To tilt a soldering iron about its tip, its holder slides along a curved plate and is locked by two M4 screws through a curved slot. Behind the slot, something has to take both screws and travel with them.

All radii are from the tip:
- Slot: middle radius 95.5 mm, width 4.5 mm, in aluminium 6 mm thick.
- Screws: 13 mm to either side of the holder's middle line, both on the slot's middle radius.
- Behind the plate there is a straight recess in a block 28 mm wide. It is 4.5 mm deep and runs from 90.5 to 99.5 mm above the tip. The piece passes through it over 48° of tilt.
- Setters tighten and ease the screws often, from the front only. Nothing may turn or fall out when they are eased.

300 a year.

Two loose nuts would turn in the recess and drop when eased. One strip with both threads can't turn, because each screw holds it for the other.

It has to pass a 9 mm recess while following a curve, so I make it an arc of the same 95.5 mm radius, 7 mm wide. Across the 28 mm block its inner edge dips to 90.9 mm, still inside the recess. A straight strip as long and as wide would have its outer corners 99.8 mm from the tip, and would catch in the recess. At 7 mm it also overlaps the 4.5 mm slot by 1.25 mm on each side.

The threads see frequent use, so the material is steel, not aluminium. At 4 mm thickness M4 has nearly six turns, and 0.5 mm of the recess stays free, so the strip clamps on the curved plate and not on the block.

The arc spans 22°, which leaves about 5 mm beyond each screw's axis. It is cut by laser from S235, tapped and zinced.

The part in build123d (millimetres):

```python
"""Arc nut."""

import math
from build123d import *

CUT = Mode.SUBTRACT


def both(v):
    return (-v, v)


def span(middle, size):
    return (middle - size / 2, middle + size / 2)


def grid(us, vs):
    return [(u, v) for u in us for v in vs]


def polar(radius, degrees):
    return (radius * math.cos(math.radians(degrees)), radius * math.sin(math.radians(degrees)))


TIP_Y = -82
FLOAT_FRONT = -58
ARC_R = 95.5
ARC_T = 6
IRON_BOLT_X = 13
IRON_BOLT_Z = math.sqrt(ARC_R**2 - IRON_BOLT_X**2)
IRON_CLAMP_Z = 107
HOLDER_BACK = FLOAT_FRONT - ARC_T - TIP_Y


def on(face, level, spots):
    """Places on the face that looks along face, at that level; a spot is the other two coordinates."""
    k = "XYZ".index(face[1])
    normal = [0, 0, 0]
    normal[k] = 1 if face[0] == "+" else -1
    return [Plane((*s[:k], level, *s[k:]), x_dir=(0, 1, 0) if k == 0 else (1, 0, 0), z_dir=normal).location for s in spots]


def band(radii, angles, mode=Mode.ADD):
    """A part of a ring about the origin."""
    arcs = [Edge.make_three_point_arc(polar(r, angles[0]), polar(r, sum(angles) / 2), polar(r, angles[1])) for r in radii]
    add(Face(Wire([*arcs, *(Edge.make_line(polar(radii[0], a), polar(radii[1], a)) for a in angles)])), mode=mode)


def along_y(y):
    """The XZ plane from which a sketch is extruded toward -y."""
    return Plane.XZ.offset(-y)


def turned(profile, places=(Location(),), mode=Mode.ADD):
    """Revolves (diameter, z) corners about z, at each place."""
    face = Face(Wire.make_polygon([(d / 2, 0, z) for d, z in profile]))
    with Locations(*places):
        add(Solid.revolve(face, 360, Axis.Z), mode=mode)


def rod(d, z, places=(Location(),), mode=Mode.ADD):
    turned([(0, z[0]), (d, z[0]), (d, z[1]), (0, z[1])], places, mode)


def drill(places, d, depth):
    rod(d, (-depth, 0), places, CUT)


def tap_through(places, m, depth):
    drill(places, m, depth)


NUT_T = 4
TILT_BOLTS, IRON_BOLTS = (grid(both(IRON_BOLT_X), [z]) for z in (IRON_BOLT_Z, IRON_CLAMP_Z))

with BuildPart() as nut:
    with BuildSketch(along_y(HOLDER_BACK + ARC_T + NUT_T)):
        band(span(ARC_R, 7), span(90, 22))
    extrude(amount=NUT_T)
    tap_through(on("-Y", HOLDER_BACK + ARC_T, TILT_BOLTS), 4, NUT_T)

result = nut.part
```
